A ball nut's carrier runs beside the sliding plate of a microscope stage, and the two must be joined so that the plate follows to the micrometre. Their top faces are level, with a 2 mm gap between them. Taking the middle between the plate's two M3 threads as datum, x along the travel and y toward the plate: those threads are at x ±8, and the plate's 3 mm dowels at x ±9, y −5.5. The carrier has M3 threads at x ±4 and dowels at x ±9, both at y −15. The drive can push with 560 N along x, on the ball screw's axis at y −32.5. The sliding plate and its load weigh under 5.5 kg together. The joint moves in an opening of a cover that leaves it room from x −12.5 to 14, and the carrier's body rises from y −19.7 outward. It is fitted from above, 300 times a year.

Two level faces with a narrow gap ask for a flat plate, 24 x 22.5 x 2 mm. It stays at least 0.5 mm clear of the opening's sides and of the carrier's body. I mill outline and holes from 6061-T6 in one set-up, so that the dowel holes lie true to each other.

The M3 screws carry the working thrust by friction, since the dowel holes have about 0.025 mm of play and would let the sliding plate lag at each reversal. To start 5.5 kg at 1 g takes 54 N. The ball screw's axis lies 17.5 mm from the carrier's two M3 screws, so each of them has to hold 54 × 17.5 / 8 = 118 N across and 27 N along, together 121 N. Tightened dry to 1 N m, an M3 screw clamps with about 1670 N and holds 0.15 × 1670 = 250 N. All four need that torque.

The dowels place the parts and catch them if the sliding plate jams under full thrust; each row can then shift by its play. Each row of two shares 560 N, so 280 N a pin. The ball screw's axis is 27 mm from the sliding plate's row, and the turning moment adds up to 560 × 27 / 18 = 840 N across there, if the slender ball screw takes none of it. Together that is 885 N on 3 mm of pin and 1.3 mm of hole, clear of the countersink and the pin's chamfer, or 227 MPa. That is still inside the 240 MPa at which 6061-T6 yields in plain tension, and in bearing it stands more.

The holes are reamed to 3.03 mm so that the plate drops onto four pins, and countersunk to 3.8 mm on the side that meets them first.

CAD program (CadQuery, mm):

```python
"""X tab."""

import cadquery as cq

HALF_DEPTH = 75
NOTCH_DEPTH = 12.3
TAB_WIDTH, TAB_THICK, TAB_SCREW_SPAN, TAB_SCREW_Y = 24, 2, 16, -66
TAB_DOWEL_Y = -71.5
TAB_DOWEL_MOUTH = 3.8
PAD = 1
DOWEL = 3
SLIP = 0.03
DOWEL_SLIP = DOWEL + SLIP
AXIS_OFF = 22.5
X_AXIS_Y = -HALF_DEPTH - PAD - AXIS_OFF
ARM_START = 12.8
ARM_HOLE, ARM_HOLE_SPAN, DRIVE_DOWEL_SPAN = 17.5, 8, 18
FIT_GAP = 0.5
CLEAR = {2: 2.4, 2.5: 2.9, 3: 3.4, 4: 4.5}


def row(count, pitch):
    """Evenly spaced places about zero."""
    return [(k - (count - 1) / 2) * pitch for k in range(count)]


DRIVE_DOWELS = row(2, DRIVE_DOWEL_SPAN)
TAB_ARM = X_AXIS_Y + ARM_HOLE - TAB_SCREW_Y
SCREW_HOLES = [(x, y) for y, span in ((0, TAB_SCREW_SPAN), (TAB_ARM, ARM_HOLE_SPAN)) for x in row(2, span)]
DOWEL_HOLES = [(x, y) for y in (TAB_DOWEL_Y - TAB_SCREW_Y, TAB_ARM) for x in DRIVE_DOWELS]

y0 = TAB_ARM - ARM_HOLE + ARM_START + FIT_GAP
y1 = NOTCH_DEPTH - HALF_DEPTH - TAB_SCREW_Y

# The holes are drilled upwards from the underside, where the dowel holes have their mouths
underside = cq.Workplane(cq.Plane(origin=(0, 0, 0), xDir=(-1, 0, 0), normal=(0, 0, -1)))

result = (
    cq.Workplane("XY")
    .center(0, (y0 + y1) / 2)
    .rect(TAB_WIDTH, y1 - y0)
    .extrude(TAB_THICK)
    .edges("|Z")
    .fillet(1)
    .copyWorkplane(underside)
    .pushPoints(SCREW_HOLES)
    .hole(CLEAR[3])
    .copyWorkplane(underside)
    .pushPoints(DOWEL_HOLES)
    .cskHole(DOWEL_SLIP, TAB_DOWEL_MOUTH, 90)
)
```
